The robot's commonest joint holds two beams face to face, and members make and undo it by hand. Design the pin for it.

Datum: the plane where the two beams meet. Each beam fills 8.0 mm on its side. Its hole is 4.9 mm at the waist and opens slightly toward both mouths. At each mouth is a recess 6.2 mm in diameter, whose floor lies 0.9 mm from the grid plane; so the far floor is 7.1 mm from the datum. Nothing may stand out beyond 8.0 mm on either side.

It should go in with less than 30 N and hold at least 35 N of pull. The joint shouldn't rattle, and in a hard hit it takes up to 60 N of shear at the datum plane. At 90 a robot we need 450,000 a year, so one shot should finish it.

Acetal springs well and slides easily, which a snap joint used again and again needs. The pin is 4.8 mm thick and 15.8 mm long, the same at both ends. A 6.0 mm collar fills the two recesses at the joint.

Each end is split by a slit 1.2 mm wide and 6.6 mm deep. A lip 5.5 mm across springs into the far recess at 7.1 mm. To pass the hole each prong closes by √(2.75² - 1.4²) - √(2.45² - 1.4²) = 0.36 mm at the lip's corners, and the slit gives it 0.6. The lip is only 2.8 mm wide. I expect about 20 N to push in and 45 N to pull out, to be tested. Four small ridges, 4.98 mm across, take up the play.

At the collar 22 mm² carries the shear, under 3 MPa. The pin lies in the parting with its slits along the pull; two slides core the 2.7 mm bore.

CAD program (CadQuery, mm):

```python
"""Pin."""

import math
import cadquery as cq

PITCH = 8.0
BEAM_H = 7.8
RECESS_DEEP = 0.8
PIN, PIN_BORE, PIN_COLLAR, PIN_LIP, LIP_W = 4.8, 2.7, 6.0, 5.5, 2.8
PIN_SLOT, PIN_SLOT_DEEP, PIN_RAMP = 1.2, 6.6, 0.25
RIDGE, TIP_RIDGES = 4.98, (4.4, 6.2)  # four friction ridges take up a pin's play: across them, and from where to where they run in the last beam
LONG_SLOT, LONG_WINDOW, LONG_RIDGES = 2.0, (1.2, 6.8), (2.6, 5.4)  # a long pin's first length springs over a window
SEAT = (PITCH - BEAM_H) / 2 + RECESS_DEEP  # from a grid plane to the floor of a recess
DRAFT = 0.6
SLOPE = math.tan(math.radians(DRAFT))


def polar(r, angle):
    return r * math.cos(math.radians(angle)), r * math.sin(math.radians(angle))


def turned(points):
    return cq.Workplane("XZ").polyline(points).close().revolve(360, (0, 0, 0), (0, 1, 0))


def stem(layers=1):
    """A split friction pin from the grid plane z = 0 down through so many beams. Each prong bends 0.36 of its 0.6 of room, a strain of 2.2%, to pass its lip
    through a hole. The lip goes in with about 20 N, snaps into the last recess and lets go at about 45 N; the ridges hold about 9 N mm against turning."""
    end, lip, last = layers * PITCH - 0.1, layers * PITCH - SEAT, (layers - 1) * PITCH
    barb = turned([(PIN / 2 - 0.3, 0.05 - lip), (PIN / 2, 0.05 - lip), (PIN_LIP / 2, 0.05 - lip - PIN_RAMP), (PIN_LIP / 2, -lip - PIN_RAMP - 0.05), (PIN / 2 - 0.05, -end), (PIN / 2 - 0.3, -end)])
    barb = barb.intersect(cq.Workplane("XY", origin=(0, 0, -end)).box(2 * PIN, LIP_W, end, centered=(True, True, False)))
    pin = turned([(PIN_BORE / 2, 0), (PIN_COLLAR / 2, 0), (PIN_COLLAR / 2, -SEAT), (PIN / 2, -SEAT), (PIN / 2, 0.05 - lip), (PIN / 2 - 0.05, -end), (PIN_BORE / 2 + end * SLOPE, -end)])
    pin = pin.union(barb)
    for start, stop in [[last + z for z in TIP_RIDGES]] + [LONG_RIDGES] * (layers - 1):
        ridges = cq.Workplane("XY", origin=(0, 0, -stop))
        for a in (45, 135, 225, 315):
            ridges = ridges.polyline([polar(PIN / 2 - 0.05, a - 17), polar(RIDGE / 2, a - 6), polar(RIDGE / 2, a + 6), polar(PIN / 2 - 0.05, a + 17)]).close()
        pin = pin.union(ridges.extrude(stop - start))
    pin = pin.cut(cq.Workplane("XY", origin=(0, 0, -end)).box(PIN_SLOT, 2 * PIN, PIN_SLOT_DEEP, centered=(True, True, False)))
    if layers > 1:
        top, bottom = LONG_WINDOW
        pin = pin.cut(cq.Workplane("XY", origin=(0, 0, -bottom)).box(LONG_SLOT, 2 * PIN, bottom - top, centered=(True, True, False)))
    return pin


layers = 1

result = stem(layers).union(stem().mirror("XY"))
```
